12,000 a year are needed of a small piece that ties a delivery robot's lower cover to its base plate, four to a robot.
- Datum: the robot's axis, on top of the base plate.
- Base plate: steel, 6.35 mm thick, radius 245, with a 4.5 mm hole at radius 228. An M4 x 12 screw comes up through it.
- Cover: an ABS moulding with a 3 mm wall. Its inner face is at radius 257 at plate level and 254.7 at 18 mm above. No screw or mark may show outside.
- The nearest rib of the cover is about 49 mm to the side.
- The cover comes off for every battery change, and the piece stays in it.
- If staff lift the 46 kg robot by its covers, each piece carries 113 N upward.

With nothing allowed to show outside, the lug is bonded to the cover. The cover is ABS, so the lug is too, and solvent welds them. At this number injection moulding is the obvious process.

It is an L. The foot, 46 mm wide and 3.6 mm thick, lies on the plate from radius 220 outward. The back rises 18 mm and follows the cover's slope, which gives about 800 mm² of bond; 113 N shears it with 0.14 N/mm².

The same force bends the foot beside the screw boss: 113 × 23.5 / 99 = 27 N/mm² for the plate alone. A rib from boss to back, 2 mm wide and 6 mm high, lowers the tension under the foot to 113 × 23.5 / 217 = 12 N/mm². Its own crest is pressed harder, with 113 × 23.5 / 61.4 = 43 N/mm², which is about where ABS yields. The lug still holds: if the crest gives, the plate alone carries the load at 27 N/mm².

Repeated removal would wear out a thread in plastic, so an 11 mm boss takes an 8 mm long brass M4 insert. The screw reaches 5.6 mm into it. The hole runs right through the boss, so the screw can't bottom.

The model, in CadQuery:

```python
"""Skirt lug. Bonded into the skirt, and screwed to the base plate from below

z is the robot's axis, with z = 0 on the floor, 93.35 under the top of the base plate.
"""

import math
import cadquery as cq

FAR = 1200  # beyond every piece


def tan(angle):
    return math.tan(math.radians(angle))


PLATE_T = 6.35
INSERT_HOLE, INSERT_BOSS = 5.6, 11  # for M4 heat-set inserts, 6.3 across the knurl
WALL, DRAFT = 3, 1
WAIST_R, WAIST_Z, FLARE_R = 215, 610, 2650
SKIRT_R = 260
SKIRT_KNEE = 94
BAND_Z = 266
LUG_R = 228
LUG_W = 46
LUG_T = 3.6
LUG_H = 18
LUG_BOSS = 7
BASE_Z = 87
BASE_TOP = BASE_Z + PLATE_T


def skin_r(z):
    return WAIST_R + FLARE_R - math.sqrt(FLARE_R**2 - (z - WAIST_Z) ** 2)


def skirt_r(z):
    return SKIRT_R + (skin_r(BAND_Z) - SKIRT_R) * (z - SKIRT_KNEE) / (BAND_Z - SKIRT_KNEE)


def peg(d, length, draft=DRAFT / 2):
    """A boss or core pin: d across at z = 0, wider by its draft toward z = length (narrower if the draft is negative)."""
    return cq.Workplane(obj=cq.Solid.makeCone(d / 2, d / 2 + length * tan(draft), length))


foot, top, wall = BASE_TOP + LUG_T, BASE_TOP + LUG_H, SKIRT_R - WALL
back = skirt_r(top) - WALL
lug = (
    cq.Workplane("XZ")
    .polyline([(LUG_R - 8, BASE_TOP), (wall, BASE_TOP), (wall, SKIRT_KNEE), (back, top), (back - 1.8, top), (back - 2.2, foot), (LUG_R - 7.8, foot)])
    .close()
    .revolve(20, (0, 0), (0, 1))
    .rotate((0, 0, 0), (0, 0, 1), -10)
)

low, high = LUG_W / 2, LUG_W / 2 - (LUG_H + 2) * tan(DRAFT)
sides = (
    cq.Workplane("YZ")
    .polyline([(-low, BASE_TOP - 1), (low, BASE_TOP - 1), (high, top + 1), (-high, top + 1)])
    .close()
    .extrude(FAR)
)
boss = (
    peg(INSERT_BOSS, LUG_BOSS + 1, DRAFT)
    .rotate((0, 0, 0), (1, 0, 0), 180)
    .translate((LUG_R, 0, foot + LUG_BOSS))
)
rib = (
    cq.Workplane("YZ")
    .workplane(offset=LUG_R)
    .polyline([(-1.1, foot - 1), (1.1, foot - 1), (0.9, foot + 6), (-0.9, foot + 6)])
    .close()
    .extrude(back - 1 - LUG_R)
)
hole = peg(INSERT_HOLE, LUG_H, -DRAFT / 2).translate((LUG_R, 0, BASE_TOP))

result = lug.intersect(sides).union(boss).union(rib).cut(hole)
```
